Three hardened planet gears in a wheel drive would wear into the aluminium wall beside them. Give them a face to run against.

All sizes are from the gear axis. The planets' centres lie at a radius of 27 mm and their tips are 40.7 mm across. The driving pinion, 17.3 mm over its tips, passes through the middle. The housing's bore is 110 mm. A fixed ring gear stands against your piece near the rim, and six 5 mm dowels run from it into the wall at a radius of 51.3 mm, evenly spaced. The piece must not turn with the planets. Grease is present and the side load is light. Each millimetre of thickness lengthens the drive; keep it under 1.5 mm. We build 200 drives a year.

Hard strip bought ready to use saves heat treatment, and with it the warping of a thin disc. So this is 1 mm spring steel, laser cut and tumbled to take off the burr that would otherwise scrape the gears.

The disc is 108.8 mm across, which leaves 0.6 mm all round in the bore. It reaches under the ring gear, which keeps it in place. The 24 mm eye clears the pinion's tips by more than 3 mm, and still leaves the planets a broad track out to their tips at 47 mm.

The dowels keep it from turning. They pass through six notches, 5.4 mm wide and open to the rim. Closed holes of that width would leave only 0.4 mm of steel outside each dowel, which would burn away or break.

The part in build123d (millimetres):

```python
"""Thrust disc."""

from build123d import *

PILOT_D = 110
THRUST_T = 1
THRUST_EYE = 24
RING_PIN = (5, 16)
RING_PIN_R = 51.3
RING_PINS = 6

with BuildPart() as disc:
    with BuildSketch():
        Circle(PILOT_D / 2 - 0.6)
        Circle(THRUST_EYE / 2, mode=Mode.SUBTRACT)
        with PolarLocations(PILOT_D / 2, RING_PINS, 180 / RING_PINS):
            SlotCenterToCenter(PILOT_D - 2 * RING_PIN_R, RING_PIN[0] + 0.4, mode=Mode.SUBTRACT)
    extrude(amount=THRUST_T)

result = disc.part
```
